Lower body of a robotic pool cleaner. It carries all other units and admits dirty water from below. Origin: pool floor under the robot's middle; x right as seen from the front, y rearward, z up, in mm.

- Basket: foot x ±87, y −70 to 15, standing at z 27. Its 141 × 39 spigot, centred at y −39, reaches down to z 17.5.
- Sealed motor unit: four screwed ears, undersides at z 98, x ±128, y 43 and 108. Shafts leave sideways at y 75, z 61.
- Side plates, the track frames, close it at x ±143.5 and carry the track's wheels at y ±131.5, z 51. Each has a pad 76.3 across that fits closely in the rear arm and sets the drive's mesh, and seven screws, at y/z −153/74.5, −96.5/15, −96.5/85.8, 36.5/76, 113.5/26, 113.5/76 and 163.5/51.
- Brush, 90 across: axis y −132.5, z 43.8. Its bushes are 17.8 across, with flanges seated at x ±131.
- Idler gear, right side only: axis y −69.5, z 51. Bush bore 13.05, x 130.6 to 155.
- Top shell: meets it at z 105, six screws at x ±128, y −112, 10, 122.
- Eight rubber drain flaps, 30 × 52, four of them on the side walls, and four rubber lips round the inlet.
- 120 N hangs from the top shell, nose up by its handle at y −156, z 189, or by the cable at x −77, y 117.
- Chlorinated water, sun.
- 40,000 a year.

The hull must join many units in line with each other, so it is one injection moulding. ASA stands the sun. An open tub with a 3 mm floor draws off its core, and a slide on each side forms the hollow pods for the gears, their bosses and the side drain openings.

The basket stands on a raised collar. Its opening is 142.2 × 40.2 mm, which leaves 0.5 mm a side round the spigot, with a lead-in above. Eight ribs flare outward at their tops and centre the basket's foot before the spigot arrives.

The motor unit's ears rest on ledges at z 98 beside two open windows, so the unit drops in from above with its shafts already fitted. The idler's post stands 32 mm out from the wall, so crossed ribs brace its foot and also seat the bush.

The six shell screws share 120 N, 20 N each if evenly loaded. A straight pull on the cable is not even: its offsets of 110 and 77 mm from the middle of the screws add 28 and 12 N at the nearest one, 60 N in all. A straight lift by the handle, 163 mm ahead of that middle, adds 42 N at each front one, 62 N in all. That is under 1 MPa of shear in the ASA round its thread, so the boss holds. Once the robot hangs nose up, the handle pulls 84 mm above the rim, which puts about 21 N of tension and 20 N of shear on each rear screw. Slots beside their pilot holes thin the bosses, so that they do not sink the outer wall.

The model, in build123d:

```python
"""Hull."""

import functools
import math
from build123d import *

CUT, KEEP = Mode.SUBTRACT, Mode.INTERSECT
SIDES = (1, -1)
WALL, DRAFT = 3, 0.6
FAR = 300  # past the whole robot
PILOT = 3.3
BOSS = 8.6
AXLE_Y, AXLE_Z = 131.5, 51
MODULE = 2
PINION_TEETH, RING_TEETH = 14, 43
SMALL_TEETH = 19
DRIVE_SLOPE = 10
DRIVE_SPAN = MODULE * (PINION_TEETH + RING_TEETH) / 2 + 0.2  # the track's pull takes up the 0.2 in the wheel's bush
DRIVE_Y = AXLE_Y - DRIVE_SPAN * math.cos(math.radians(DRIVE_SLOPE))
DRIVE_Z = AXLE_Z + DRIVE_SPAN * math.sin(math.radians(DRIVE_SLOPE))
ROLLER_Y = -132.5
ROLLER_Z = 43.8
ROLLER_BUSH_D, ROLLER_BOSS_X = 18, 131
IDLER_Y, IDLER_Z = MODULE * (RING_TEETH + SMALL_TEETH) / 2 - AXLE_Y, AXLE_Z
IDLER_POST_D = 13
IDLER_SEAT_X = 130.6
IDLER_POST_X = 155
FLOOR_Z, FLOOR, RIM_Z = 16, 3, 105
HULL_X, ROOM_X = 123.3, 120
STERN_Y, STERN_R, STERN_ROUND = 148, 630, 14
WELL_Y, WELL_Z, WELL_R, WELL_X = -77.5, 102, 40, 121.3
POD_R, POD_X, ARM_X, DOME_X = 41, 143.5, 115, 101
BULGE_R, POD_SEAM_Y, POD_CREASE_Y = 36.5, -74, -125
WINDOW_W, POCKET_X, SILL_X, SILL_TAB, ARCH_R, ARCH_Z = 52, 96, 128, 7, 42, 29
LEDGE_Z, LEDGE_W, UNIT_SCREW_X, UNIT_SCREW_Y, UNIT_PILOT = 98, 12.5, 128, 32.5, 10.5  # the sealed unit hangs on these
PANEL_X, PANEL_Y, PANEL_END, PANEL_DEEP, PANEL_RIB_X = 85, 23, 131, 8, 13
SPRUE_Y, SPRUE_Z, SPRUE_D = 6, 16.5, 7
INLET_Y, INLET_L, INLET_W, COLLAR_Z = -39, 142, 40, 27
GUIDE_X, GUIDE_YS, GUIDE_Z, GUIDE_FLARE = 38, (-54, -12), 57, 7  # ribs that lead the basket in
LIP_W = 9
LIP_GAP = 0.3
SHORT_LIP_X = 79
LONG_PLUGS, SHORT_PLUGS = (-60, -20, 20, 60), (-18, 18)
VALVE_W = 30
VALVE_L = 52
VALVE_R = 9
VALVE_TAB = 15
VALVE_SEAT = 0.6
VALVE_X, VALVE_FRONT, VALVE_REAR = 103, -68, 39.5
SIDE_VALVES, SIDE_VALVE_Z = (-19, 15), 75  # four more valves drain into the pods
PLUG_D, VALVE_PLUGS = 3.5, ((-6, 8), (6, 8))
FRAME_PAD = 1.8
FRAME_SCREWS = [(-153, 74.5), (-96.5, 15), (-96.5, 85.8), (36.5, 76), (113.5, 26), (113.5, 76), (163.5, AXLE_Z)]
SHELL_SCREWS = [(s * 128, y) for s in SIDES for y in (-112, 10, 122)]
BASKET_X = 87
BASKET_FRONT = -70
BASKET_REAR = 15
LEAN_SIDE, LEAN_FRONT, LEAN_REAR = 2, 2, 1
THROAT_Z = 17.5


def polar(r, degrees):
    return r * math.cos(math.radians(degrees)), r * math.sin(math.radians(degrees))


def lean(height, degrees=DRAFT):
    return abs(height) * math.tan(math.radians(degrees))


def drawn(outline, z0, z1, draft=DRAFT, mode=Mode.ADD):
    """Extrudes an outline from z0 to z1, narrowing by its draft."""
    solid = Solid.extrude(Pos(0, 0, z0) * outline, (0, 0, z1 - z0))
    if draft:
        walls = [f for f in solid.faces() if abs(f.normal_at().Z) < 0.5]
        solid = solid.draft(walls, Plane.XY.offset(z0), draft if z1 > z0 else -draft)
    add(solid, mode=mode)


def oblong(length, width, r=0.0, at=(0, 0)):
    with BuildSketch() as outline:
        with Locations(at):
            RectangleRounded(length, width, r) if r else Rectangle(length, width)
    return outline.face()


def block(length, width, z0, z1, r=0.0, at=(0, 0), draft=DRAFT, mode=Mode.ADD):
    """A drafted pad, rib or pocket, at its full size on z0."""
    drawn(oblong(length, width, r, at), z0, z1, draft, mode)


def peg(d, z0, z1, draft=DRAFT, mode=Mode.ADD):
    """A drafted boss or cored hole, at its full size on z0."""
    foot, h = Plane((0, 0, z0), x_dir=(1, 0, 0), z_dir=(0, 0, z1 - z0)), abs(z1 - z0)
    add(Solid.make_cone(d / 2, d / 2 - lean(h, draft), h, foot) if draft else Solid.make_cylinder(d / 2, h, foot), mode=mode)


def bore(d, z0, z1):
    peg(d, z0, z1, 0, CUT)


def turned(*profile, mode=Mode.ADD):
    """Revolves (radius, z) corners about z."""
    add(Solid.revolve(Face(Wire.make_polygon([(r, 0, z) for r, z in profile])), 360, Axis.Z), mode=mode)


def ring(bore_d, d, z0, z1, mode=Mode.ADD, draft=DRAFT):
    """A round wall that thins from z0 to z1."""
    e = lean(z1 - z0, draft)
    turned((bore_d / 2, z0), (d / 2, z0), (d / 2 - e, z1), (bore_d / 2 + e, z1), mode=mode)


def section(plane, corners, reach=FAR, mode=Mode.ADD):
    """Runs a polygon through, to both sides of its plane."""
    face = plane.offset(-reach) * Face(Wire.make_polygon(corners))
    add(Solid.extrude(face, plane.z_dir * 2 * reach), mode=mode)


def axle(side, x, y, z, phase=0.0):
    """The place of a piece whose own z points outward along a cross axis."""
    return Plane((side * x, y, z), x_dir=(0, *polar(1, phase)), z_dir=(side, 0, 0)).location


def room_side(z):
    return ROOM_X + lean(z - FLOOR_Z - FLOOR)


@functools.cache
def stern(inside=False):
    """The floor and the bowed rear wall, as a body about the bow's centre."""
    t = FLOOR * inside
    r, low = STERN_R - t, FLOOR_Z + t
    wall = [(r + lean(RIM_Z - low), RIM_Z + 1)] if inside else [(r + lean(AXLE_Z - low), AXLE_Z), (r + lean(AXLE_Z - low) - lean(RIM_Z - AXLE_Z), RIM_Z)]
    with BuildPart() as body:
        with BuildSketch(Plane.XZ) as profile:
            Polygon((FAR, low), (r, low), *wall, (FAR, wall[-1][1]), align=None)
            fillet(profile.vertices().group_by(Axis.Y)[0].sort_by(Axis.X)[-1], STERN_ROUND - t)
        revolve(axis=Axis.Z, revolution_arc=180)
    return Pos(0, STERN_Y - STERN_R) * body.part


@functools.cache
def well(grow=0.0):
    """The well in which the roller turns."""
    with BuildPart() as body:
        with BuildSketch(Plane.YZ) as profile:
            Polygon((-FAR, -FAR), (WELL_Y + grow + lean(FAR + FLOOR_Z), -FAR), (WELL_Y + grow - lean(WELL_Z - FLOOR_Z), WELL_Z + grow), (-FAR, WELL_Z + grow), align=None)
            fillet(profile.vertices().group_by(Axis.Y)[-1].sort_by(Axis.X)[-1], WELL_R + grow)
        extrude(amount=FAR, both=True)
        if not grow:
            low, high = WELL_X + lean(FAR + AXLE_Z - POD_R), WELL_X - lean(RIM_Z - AXLE_Z + POD_R)
            section(Plane.XZ, [(-low, -FAR), (low, -FAR), (high, RIM_Z), (-high, RIM_Z)], mode=KEEP)
    return body.part


def bowed(half, front, rear, r_front, r_rear):
    """A plan with straight sides and a rear that follows the stern."""
    radius = STERN_R + rear - STERN_Y
    corner = STERN_Y - STERN_R + math.sqrt(radius**2 - half**2)
    with BuildSketch() as plan:
        with BuildLine():
            Polyline((-half, corner), (-half, front), (half, front), (half, corner))
            ThreePointArc((half, corner), (0, rear), (-half, corner))
        make_face()
        fillet(plan.vertices().group_by(Axis.Y)[-1], r_rear)
        fillet(plan.vertices().group_by(Axis.Y)[0], r_front)
    return plan.face()


def panel_recess(grow=0.0, mode=Mode.ADD):
    drawn(bowed(PANEL_X + grow, PANEL_Y - grow, PANEL_END + grow, 4 + grow, 4 + grow), FLOOR_Z, FLOOR_Z + PANEL_DEEP + FLOOR * bool(grow), 20, mode)


@functools.cache
def pocket(grow=0.0):
    """The arched pocket under the right drive shaft."""
    with BuildPart() as body:
        block(60, WINDOW_W + 2 * grow, AXLE_Z - POD_R - 1, ARCH_Z + 6, at=(POCKET_X - grow + 30, DRIVE_Y), draft=2)
        with Locations(axle(1, 0, DRIVE_Y, ARCH_Z - ARCH_R)):
            peg(2 * (ARCH_R + grow) + 0.4, POCKET_X + 60, POCKET_X - 10, mode=KEEP)
    return body.part


@functools.cache
def tub():
    with BuildPart() as body:
        block(2 * HULL_X, 2 * FAR, 0, RIM_Z, at=(0, FAR - AXLE_Y), draft=0)
        add(stern(), mode=KEEP)
    return body.part


def guide(tilt):
    """A rib that leads the basket's foot onto its seat; x = 0 is the side of the foot, which leans by tilt."""
    straight = 2 * COLLAR_Z - THROAT_Z + 3  # the foot is centred before its spigot reaches the collar
    with BuildPart() as rib:
        section(Plane.XZ, [(0.3 - lean(COLLAR_Z - FLOOR_Z, tilt), FLOOR_Z), (0.3 + lean(straight - COLLAR_Z, tilt), straight),
                           (GUIDE_FLARE, GUIDE_Z), (GUIDE_FLARE + 1.5, GUIDE_Z), (GUIDE_FLARE + 2, FLOOR_Z)], 2)
        block(4 * GUIDE_FLARE, 2.3, FLOOR_Z, GUIDE_Z + 1, mode=KEEP)
    return rib.part


@functools.cache
def hull_room():
    """The water space inside the hull."""
    low, high = FLOOR_Z + FLOOR, RIM_Z + 1
    with BuildPart() as room:
        section(Plane.XZ, [(-ROOM_X, low), (ROOM_X, low), (room_side(high), high), (-room_side(high), high)], AXLE_Y + 30)
        add(stern(True), mode=KEEP)
        add(well(FLOOR), mode=CUT)
        panel_recess(3.6, CUT)
        add([pocket(WALL), pocket(WALL).mirror(Plane.YZ)], mode=CUT)
        for s in SIDES:
            add([Pos(s * BASKET_X, y) * Rot(Z=90 - 90 * s) * guide(LEAN_SIDE) for y in GUIDE_YS], mode=CUT)
            add([Pos(s * GUIDE_X, BASKET_FRONT) * Rot(Z=-90) * guide(LEAN_FRONT), Pos(s * GUIDE_X, BASKET_REAR) * Rot(Z=90) * guide(LEAN_REAR)], mode=CUT)
    return room.part


@functools.cache
def rear_arm(inside=False):
    """The right rear arm, domed toward the middle, or the hollow in it."""
    t, e = WALL * inside, lean(POD_X - ARM_X) * (1 if inside else -1)
    front, end = DRIVE_Y + WINDOW_W / 2 + t, POD_X + inside
    with BuildPart() as arm:
        with BuildSketch() as profile:
            with BuildLine():
                Polyline((ARM_X + 0.4 * t, POD_R - t), (end, POD_R - t + e), (end, 0), (DOME_X + t, 0), (DOME_X + t + 0.5, 11))
                ThreePointArc((DOME_X + t + 0.5, 11), (DOME_X + t + 4.5, 28 - t), (ARM_X + 0.4 * t, POD_R - t))
            make_face()
        revolve(axis=Axis.X)
        split(bisect_by=Plane.XZ, keep=Keep.BOTTOM)
        extrude(arm.faces().sort_by(Axis.Y)[0], amount=AXLE_Y - front + 1)
        slant = lean(60) * (-1 if inside else 1)
        section(Plane.XY, [(HULL_X - 60, front - AXLE_Y - slant), (HULL_X + 60, front - AXLE_Y + slant), (HULL_X + 60, -FAR), (HULL_X - 60, -FAR)], mode=CUT)
    placed = Pos(0, AXLE_Y, AXLE_Z) * arm.part
    return placed - tub() if inside else placed


def pod_outline(inset=0.0):
    """The front pod from the side: round at the nose, swelling under the roller's gear, square at the drive window."""
    def tangent(way, drop):
        return math.degrees(math.atan2(way.Y, way.X) - math.acos(drop / way.length))

    r, small, rear = POD_R - inset, BULGE_R - inset, DRIVE_Y - WINDOW_W / 2 - inset
    nose, roller, seam = Vector(-AXLE_Y, AXLE_Z), Vector(ROLLER_Y, ROLLER_Z), Vector(POD_SEAM_Y, AXLE_Z - r)
    ahead, under = tangent(roller - nose, r - small), tangent(seam - roller, small)
    with BuildSketch() as outline:
        with BuildLine():
            top, low = CenterArc(nose, r, 90, ahead + 270), CenterArc(roller, small, ahead, under - ahead)
            Line(top @ 1, low @ 0)
            Polyline(low @ 1, seam, (rear, AXLE_Z - r), (rear, AXLE_Z + r), top @ 0)
        make_face()
    return outline.face()


def window_outline(inset=0.0, ledge=LEDGE_Z, top=RIM_Z + 1):
    """The drive window, about its shaft: it tapers down to the sill, and has a ledge at each side."""
    neck = WINDOW_W / 2 - 0.3 - inset
    half = [(neck - 2.8, ARCH_Z + 4 + inset), (neck, ledge), (neck + LEDGE_W, ledge), (neck + LEDGE_W + lean(top - ledge, 3), top)]
    return Face(Wire.make_polygon([(s * y, z - DRIVE_Z) for s in SIDES for y, z in half[::s]]))


def valve_places():
    """Each drain valve's seat: x across it, y from its fixed end, z into the hull."""
    z = FLOOR_Z + VALVE_SEAT
    floor = [Pos(s * VALVE_X, y, z) * Rot(Z=turn) for s in SIDES for y, turn in ((VALVE_FRONT, 0), (VALVE_REAR, 180))]
    walls = [Plane((s * (HULL_X - VALVE_SEAT), y, SIDE_VALVE_Z), x_dir=(0, s, 0), z_dir=(-s, 0, 0)).location for s in SIDES for y in SIDE_VALVES]
    return floor + walls


def lip_places():
    across = (INLET_W + LIP_W) / 2 + LIP_GAP
    long = [Pos(0, INLET_Y + s * across, FLOOR_Z) * Rot(Z=90 - 90 * s) for s in SIDES]
    return long, [Pos(s * SHORT_LIP_X, INLET_Y, FLOOR_Z) * Rot(Z=-90 * s) for s in SIDES]


def inlet_opening(mode=Mode.ADD):
    block(INLET_L + 0.2, INLET_W + 0.2, COLLAR_Z + 1, FLOOR_Z, 2, (0, INLET_Y), mode=mode)
    block(INLET_L + 2.4, INLET_W + 2.4, COLLAR_Z, COLLAR_Z - 2.5, 3.2, (0, INLET_Y), 30, mode)  # lead-in


def boss_cores(top=RIM_Z, deep=13.5, mode=Mode.ADD):
    """The pilot hole of a boss on the hull's side, and a slot that keeps it from sinking the wall."""
    peg(PILOT + 0.1, top + 1, top - deep, mode=mode)
    block(1.7, 5.6, top + 1, top - deep + 0.5, at=(-5.05, 0), mode=mode)


@functools.cache
def make_hull(sprue_off=True):
    keel = AXLE_Z - POD_R
    with BuildPart() as hull:
        add([tub(), rear_arm()])
        with Locations(Plane.YZ):
            drawn(pod_outline(), ROOM_X - 1, POD_X)
        section(Plane.XZ, [(0, 0), (WELL_X + lean(keel), 0), (WELL_X, keel), (ROOM_X - 1, FLOOR_Z), (0, FLOOR_Z)], DRIVE_Y + 1, CUT)  # the step down to the pod
        add([well(), hull_room()], mode=CUT)
        add(rear_arm(True), mode=CUT)
        with Locations(Plane.YZ):
            drawn(pod_outline(WALL), POD_X + 1, HULL_X, mode=CUT)
        add(sill())
        for y, z in ((POD_SEAM_Y, keel + 0.5), (POD_CREASE_Y, ROLLER_Z - BULGE_R + 0.7)):
            block(30, 0.8, z - 2, z, at=(WELL_X + 12, y), draft=3, mode=CUT)  # seams across the underside of the front pod
        add(pocket() & Pos(HULL_X - 50, DRIVE_Y) * Solid.make_box(100, 100, 100, Plane((-50, -50, 0))), mode=CUT)
        with Locations(*[(POCKET_X, DRIVE_Y + s * 12.5) for s in SIDES]):
            block(3, 2.4, FLOOR_Z, FLOOR_Z + 3, mode=CUT)  # notches in the pocket's edge
        with Locations(Plane.YZ):
            with Locations(*FRAME_SCREWS[:-1]):
                peg(BOSS + 0.4, HULL_X - 1, POD_X)
            y, z = FRAME_SCREWS[0]
            with Locations(Pos(y, z) * Rot(Z=math.degrees(math.atan2(z - AXLE_Z, y + AXLE_Y)))):
                block(5, 5, HULL_X - 1, POD_X - FRAME_PAD - 0.5, at=(5, 0))  # ties the foremost boss to the wall
            with Locations(*FRAME_SCREWS[:-1]):
                peg(PILOT + 0.2, POD_X, HULL_X, mode=CUT)
            with Locations((ROLLER_Y, ROLLER_Z)):  # seat of the roller's bush
                peg(ROLLER_BUSH_D + 5, HULL_X - 1, ROLLER_BOSS_X)
                peg(ROLLER_BUSH_D, ROLLER_BOSS_X, ROOM_X - 1, mode=CUT)
                block(5, 3.4, ROLLER_BOSS_X, ROLLER_BOSS_X - 2.8, at=(ROLLER_BUSH_D / 2 + 1, 0), mode=CUT)
            with Locations(*[(DRIVE_Y + s * UNIT_SCREW_Y, LEDGE_Z - 6) for s in SIDES]):
                block(BOSS + 1, 13, HULL_X - 1, UNIT_SCREW_X + BOSS / 2)
            for x, y in SHELL_SCREWS[:3]:
                block(BOSS, RIM_Z - AXLE_Z - POD_R + 1.5, HULL_X - 1, x + BOSS / 2, at=(y, (RIM_Z + AXLE_Z + POD_R - 1.5) / 2 + 0.1))
        add(tail_boss())
        with Locations(axle(1, 0, *FRAME_SCREWS[-1])):
            peg(PILOT + 0.25, POD_X, ARM_X - 4, mode=CUT)
        with Locations(axle(1, 0, DRIVE_Y, DRIVE_Z)):
            drawn(window_outline(), UNIT_SCREW_X + BOSS, ROOM_X - 1, 0, CUT)
        with Locations(*SHELL_SCREWS[:3]):
            boss_cores(mode=CUT)
        with Locations(*[(UNIT_SCREW_X, DRIVE_Y + s * UNIT_SCREW_Y) for s in SIDES]):
            boss_cores(LEDGE_Z, UNIT_PILOT, CUT)
        block(2 * FAR, 2 * FAR, RIM_Z, RIM_Z + 5, draft=0, mode=CUT)

        # the ribbed panel under the motors
        panel_recess(mode=CUT)
        add(panel_ribs())
        for x, y, length in ((32, 45, 8), (PANEL_RIB_X + 2.6, 124.5, 5)):
            block(1.4, length, FLOOR_Z + PANEL_DEEP - 0.5, FLOOR_Z + PANEL_DEEP + 1.2, at=(x, y), mode=CUT)  # blind slots
        split(bisect_by=Plane.YZ)
        mirror(about=Plane.YZ)

        block(INLET_L + 4.6, INLET_W + 4.6, FLOOR_Z + 1, COLLAR_Z, 4, (0, INLET_Y))  # the collar on which the basket stands
        inlet_opening(CUT)
        for places, plugs in zip(lip_places(), (LONG_PLUGS, SHORT_PLUGS)):
            with Locations(*places), Locations(*[(x, 0.5) for x in plugs]):
                bore(PLUG_D, -1, FLOOR + 0.5)
        with Locations(*valve_places()):
            block(VALVE_W + 1.6, VALVE_L + 1.6, -VALVE_SEAT - 0.2, 0, VALVE_R + 0.8, (0, VALVE_L / 2), 10, CUT)
            with Locations(*VALVE_PLUGS):
                bore(PLUG_D, -1, FLOOR + 0.5)
            with Locations((0, VALVE_TAB + 17.5)), GridLocations(12, 15.5, 2, 2):
                block(9.5, 13, -0.5, FLOOR + 0.5, 2.5, draft=2, mode=CUT)
        with Locations((0, SPRUE_Y)):
            peg(12, FLOOR_Z + FLOOR, FLOOR_Z + FLOOR + 1.2, 60)
            peg(SPRUE_D + 2, FLOOR_Z, SPRUE_Z, 20, CUT)
            if sprue_off:  # the drill that takes it off leaves a dimple
                turned((0, SPRUE_Z), (SPRUE_D / 2, SPRUE_Z), (0, SPRUE_Z + lean(SPRUE_D / 2, 31)), mode=CUT)
        with Locations(Plane.YZ), Locations((IDLER_Y, IDLER_Z)):
            peg(IDLER_POST_D, HULL_X, IDLER_POST_X)
            with PolarLocations(0, 2, 45, 180):  # ribs that brace the post; the idler's bush stands on them
                block(60, 2.2, HULL_X, IDLER_SEAT_X)
            peg(PILOT + 0.25, IDLER_POST_X, HULL_X, mode=CUT)
    return hull.part


def tail_boss():
    """The rearmost boss for the track frame stands in the dome of the arm, tied to its wall."""
    with BuildPart() as boss:
        with Locations(axle(1, 0, *FRAME_SCREWS[-1])):
            peg(BOSS + 0.7, DOME_X, POD_X)
            block(5, 5, DOME_X, POD_X - FRAME_PAD - 0.5, at=(5, 0))
        add(Pos(1, 0, 0) * rear_arm(), mode=KEEP)
    return boss.part


def sill():
    """The pocket's arch runs on between the pods, and a little further at its front corner."""
    with BuildPart() as arch:
        with Locations(axle(1, 0, DRIVE_Y, ARCH_Z - ARCH_R)):
            ring(2 * ARCH_R - 0.2, 2 * (ARCH_R + WALL) - 0.2, HULL_X - 1, SILL_X + SILL_TAB)
            block(WINDOW_W, FAR, SILL_X + SILL_TAB, SILL_X, at=(SILL_TAB, 0), draft=2, mode=CUT)
        block(2 * FAR, WINDOW_W + 2, FLOOR_Z, RIM_Z, at=(0, DRIVE_Y), draft=0, mode=KEEP)
    return arch.part


def panel_ribs():
    top, low = FLOOR_Z + PANEL_DEEP + 1, FLOOR_Z + 0.3
    corner = PANEL_END - 6
    with BuildPart() as ribs:
        for s in SIDES:
            with Locations(Pos(0, (PANEL_Y + corner) / 2) * Rot(Z=s * math.degrees(math.atan2(corner - PANEL_Y, 2 * PANEL_X)))):
                block(math.hypot(corner - PANEL_Y, 2 * PANEL_X), 1.6, top, low)
        block(1.9, PANEL_END - PANEL_Y + 1, top, low, at=(PANEL_RIB_X, (PANEL_Y + PANEL_END) / 2))
        for s in SIDES:
            block(7, 1.6, top, low + 3, at=(PANEL_X - 3, DRIVE_Y + s * 16.5))
    return ribs.part


result = make_hull()
```
